Two equal levers, 90 mm long, must swing together through 74°. Please design the rod between them. It passes the drive of a circuit breaker from its middle pole to an outer one.

The lever pins are 1100 mm apart. On each pin sits a fork with an M20 thread that opens toward the other, its end face 78 mm from the pin. The threads are at least 39 mm deep, and a 10 mm locknut goes against each fork. Measured from the outer pin, a block with a 20.5 mm bore is clamped on the rod at 581 mm; it is 36 mm long.

Load is 3.5 kN, push and pull, in sudden strokes. The length must be adjustable at assembly. The rod works inside a ventilated steel beam outdoors. Yearly need: 400.

Push decides here, not pull. A 20 mm steel bar on pins 1100 mm apart buckles at π² × 210 000 × 7854 / 1100² = 13.5 kN, nearly four times the load. The forks' M20 threads and the clamped block suit the same diameter, so the rod is plain bright bar of C45, sawn to length, with nothing to turn down. It is zinc plated against the damp.

The fork faces are 944 mm apart. With 30 mm screwed into each fork, 1.5 times the diameter, the rod is 1004 mm long. The M20 threads run 55 mm from each end: 30 in the fork, 10 under the locknut, and 15 for adjustment. The middle stays smooth for the block.

Both ends have a 1.5 mm chamfer to start the thread. For adjustment a fork is taken off its pin and turned; half a turn changes the length by 1.25 mm.

The model, in OpenSCAD:

```openscad
// Left pull rod.

$fn = 96;

POLE_PITCH = 1100;
ROD_D = 20;
CLEVIS_L = 78;
ROD_IN = 30;

ROD_CHAMFER = 1.5;
length = POLE_PITCH - 2 * CLEVIS_L + 2 * ROD_IN;

module chamfered_rod(d, l, c) {
    rotate_extrude()
        polygon([
            [0, 0],
            [d / 2 - c, 0],
            [d / 2, c],
            [d / 2, l - c],
            [d / 2 - c, l],
            [0, l]
        ]);
}

chamfered_rod(ROD_D, length, ROD_CHAMFER);
```
